Two 12 V batteries stand side by side and must be joined in series. Design the conductor between them.

The poles to be joined are 98 mm apart, both at the same height, with flat tops 22 mm across and M8 threads. The batteries are clamped down together, but their places vary by up to 1 mm.

Current is 120 A at most in use, and a 175 A fuse protects the string. The housing can be damp, and lead batteries make the air mildly corrosive. It has to come off with one spanner when a battery is changed. A machine has two such pairs: 120 links a year.

Poles at equal height and a fixed distance allow a plain flat bar, which is quicker to fit than a cable with two crimped ends.

It is copper, 25 × 3 mm, laser-cut. The narrowest section is beside a bolt hole: (25 − 9) × 3 = 48 mm². That carries 2.5 A/mm² at 120 A, and 3.6 at the fuse's rating. The bar loses about 0.3 W, so it stays cool.

The holes are 9 mm for M8 bolts. Half a millimetre of play at each pole takes up the 1 mm that the batteries may vary. The bar is 126 long, 14 beyond each hole's centre, and covers the pole's whole top.

Its corners are rounded to 8 mm and its edges tumbled. Tin plating keeps the contact faces from corroding.

CAD program (build123d, mm):

```python
"""Battery link."""

from build123d import *

BATTERY = (485, 170, 240)
PAIR_GAP = 18
POLE_Y = 45
LINK_T = 3
CLEAR = {3: 3.4, 4: 4.5, 5: 5.5, 6: 6.6, 8: 9, 10: 11, 12: 13.5, 20: 21}  # ISO 273


def strap(length, width, pitch, t):
    with BuildPart() as part:
        with BuildSketch():
            RectangleRounded(length, width, 8)
            with GridLocations(pitch, 0, 2, 1):
                Circle(CLEAR[8] / 2, mode=Mode.SUBTRACT)
        extrude(amount=t)
    return part.part


pitch = BATTERY[1] + PAIR_GAP - 2 * POLE_Y

result = strap(pitch + 28, 25, pitch, LINK_T)
```
